This is the rear wall and rear half of the roof of a fire-resisting bay for a lithium pack, in the base of an indoor robot; 1,500 a year. From the middle of the base and the top of its deck, the roof's top is at 271 mm and meets the front half at the middle. Two 30 mm square posts rise through that joint, 62 mm either side. Side covers stand 216 mm apart and screw down on the roof (M4) at 98 mm either side, 52 mm back. The deck has M4 threads 79 mm back, at 62 and 95 mm either side. A battery drawer, 82 mm wide and loaded to 187 mm high, slides out at deck level; its M4 screws are 64 mm either side, 26 mm up. A switch panel fixes with M4 at 83 mm either side, 134 and 226 mm up. Drawer and switch panel bear on the wall's rear face, 69.5 mm back. The drawer's steel face reaches 50 mm up, the switch panel's aluminium plate starts at 117 mm, and a hatch of flame-retardant ABS (V0) covers the wall from behind, from 46 mm up; below that the drawer's face is bare. Seen from the robot's front, an 18 mm grommet for the looms sits 50 mm right, 42 mm back, and an M4 earth point 80 mm left, 86 mm up.

Wall, foot and half roof come from one piece of 1.5 mm S355, laser-cut and folded twice, so the enclosure has no seam between wall and roof. Steel keeps its shape near a burning pack where a plastic wall would not. The doorway is the weak spot: between the drawer's face and the switch panel, 67 mm of its height has only the hatch behind it. That hatch must stay V0; it resists a small flame, but would soften near a burning pack.

The sheet is 213 mm wide, which leaves 1.5 mm to each side cover. The doorway is 104 mm wide and 230 mm high with 24 mm corners. It runs right through the foot, so the drawer slides out on the deck without a sill. That leaves two separate feet, each with two screws.

The roof stops 0.5 mm short of the middle, so that the halves never fight each other. Notches leave 1.5 mm round each post, which lets the wall slide in from behind after the column is bolted down. Holes of 5.4 mm take clinch nuts for drawer, switch panel, side covers and earth, because nobody can hold a loose nut inside the closed bay.

CAD program (build123d, mm):

```python
"""Bulkhead, drawn half a turn round: the brief's back is -Y and its right is -X. z = 0 is the floor, and the deck's top is at z = 64."""

from build123d import *

SHEET = 1.5  # folded parts, with an inside radius of one thickness
CLEAR = {2: 2.4, 2.9: 3.2, 3: 3.4, 3.5: 4, 4: 4.5, 5: 5.5, 6: 6.6}
CLINCH = {3: (4.2, 6.3, 1.5), 4: (5.4, 7.9, 2), 6: (8.7, 11, 4)}  # shank, body, height
CASTER_H = 60
CHASSIS_T = 4
DECK_Z = CASTER_H + CHASSIS_T
BAY_Y, BAY_TOP, BULKHEAD_W, BULKHEAD_FOOT, BULKHEAD_EDGE = 68, 335, 213, 86, 0.5  # deck, front and rear walls and side covers are the pack's fire enclosure, with the hatch behind the doorway
BAY_DOOR, UPRIGHT_PLAY = (104, 294, 24), 1.5  # width, lintel and corner; it is open down to the chassis
BULKHEAD_SCREW_X, BULKHEAD_SCREW_Y = (62, 95), 79
DRAWER_SCREW = (64, 90)
CHEEK_TOP_SCREW = (98, 52)
PANEL_RIM = BAY_Y + SHEET
SWITCH_SCREW_X = 83
SWITCH_SCREW_Z = (198, 290)
EARTH_AT = (80, 150)
TUBE, TUBE_WALL, UPRIGHT_X = 30, 1.5, 62
LOOM_X = 50
LOOM_Y = 42
GROMMET_HOLE = 18
TURN = Rot(0, 0, 180)
SIDES = (-1, 1)
X, Y, Z = Vector(1, 0, 0), Vector(0, 1, 0), Vector(0, 0, 1)


def seat(point, way, across=None):
    """A place whose z axis points this way; for a screw, out of the work."""
    return Plane(point, x_dir=across, z_dir=way).location


def both(half):
    return [*half, *[(-u, v, r) for u, v, r in reversed(half)]]


def outline(corners, inset=0):
    """The face inside corners (u, v, radius)."""
    with BuildSketch() as sketch:
        Polygon(*[c[:2] for c in corners], align=None)
        for u, v, radius in corners:
            if radius:
                fillet(sketch.vertices().sort_by_distance((u, v, 0))[0], radius)
    return shrunk(sketch.face(), inset)


def shrunk(face, by):
    face = Face(face.outer_wire().offset_2d(-by, kind=Kind.INTERSECTION)) if by else face
    return face if face.normal_at().Z > 0 else Face(Wire([e.reversed() for e in reversed(face.outer_wire().order_edges())]))


def folded(path, thick=SHEET):
    """The section of a sheet bent along this middle line."""
    points = [Vector(p) for p in path]
    ways = [(b - a).normalized() for a, b in zip(points, points[1:])]
    faces = {1: [], -1: []}
    for point, before, after in zip(points, [ways[0], *ways], [*ways, ways[-1]]):
        turn = before.cross(after).Z
        mitre = Z.cross(before + after) / (1 + before.dot(after))
        for side, corners in faces.items():
            radius = 0 if abs(turn) < 1e-6 else thick if turn * side > 0 else 2 * thick
            corners.append((*tuple(point + mitre * side * thick / 2)[:2], radius))
    return outline(faces[-1] + faces[1][::-1])


BATTERY_TRAY_SCREWS = [seat((s * DRAWER_SCREW[0], -PANEL_RIM - SHEET, DRAWER_SCREW[1]), -Y) for s in SIDES]
BULKHEAD_SCREWS = [Pos(s * x, -BULKHEAD_SCREW_Y, DECK_Z + SHEET) for s in SIDES for x in BULKHEAD_SCREW_X]
CHEEK_TOP_SCREWS = [Pos(CHEEK_TOP_SCREW[0], t * CHEEK_TOP_SCREW[1], BAY_TOP + SHEET) for t in SIDES]
BAY_GROMMET = Pos(-LOOM_X, -LOOM_Y, BAY_TOP)
SWITCH_PANEL_SCREWS = [seat((s * SWITCH_SCREW_X, -PANEL_RIM - SHEET, z), -Y) for s in SIDES for z in SWITCH_SCREW_Z]
EARTH = seat((EARTH_AT[0], -PANEL_RIM, EARTH_AT[1]), -Y, -X)


def bay_wall(*path):
    """A bulkhead folded from its foot along this path to its half of the bay's roof, which closes round the uprights."""
    foot, notch = DECK_Z + SHEET / 2, TUBE + 2 * UPRIGHT_PLAY
    section = folded([(-BULKHEAD_FOOT, foot), (-BAY_Y - SHEET / 2, foot), *path, (-BULKHEAD_EDGE, BAY_TOP - SHEET / 2)])
    with BuildPart() as wall:
        extrude(Plane.YZ * section, BULKHEAD_W / 2, both=True)
        with BuildSketch(Plane.XY.offset(BAY_TOP)):
            with GridLocations(2 * UPRIGHT_X, 0, 2, 1):
                RectangleRounded(notch, notch, 2 * TUBE_WALL)
        extrude(amount=-SHEET, mode=Mode.SUBTRACT)
        with Locations(CHEEK_TOP_SCREWS[0], TURN * CHEEK_TOP_SCREWS[1]):
            Hole(CLINCH[4][0] / 2, 3 * SHEET)
    return wall.part


def bay_door(inset=0):
    width, lintel, corner = BAY_DOOR
    return outline(both([(width / 2, 0, 0), (width / 2, lintel, corner)]), inset)


with BuildPart() as bulkhead:
    add(bay_wall((-BAY_Y - SHEET / 2, BAY_TOP - SHEET / 2)))
    extrude(Plane.XZ * bay_door(), BULKHEAD_FOOT, mode=Mode.SUBTRACT)
    with Locations(*BULKHEAD_SCREWS):
        Hole(CLEAR[4] / 2, 2 * SHEET)
    with Locations(*SWITCH_PANEL_SCREWS, *BATTERY_TRAY_SCREWS, EARTH):
        Hole(CLINCH[4][0] / 2, 3 * SHEET)
    with Locations(BAY_GROMMET):
        Hole(GROMMET_HOLE / 2, 2 * SHEET)

result = bulkhead.part
```
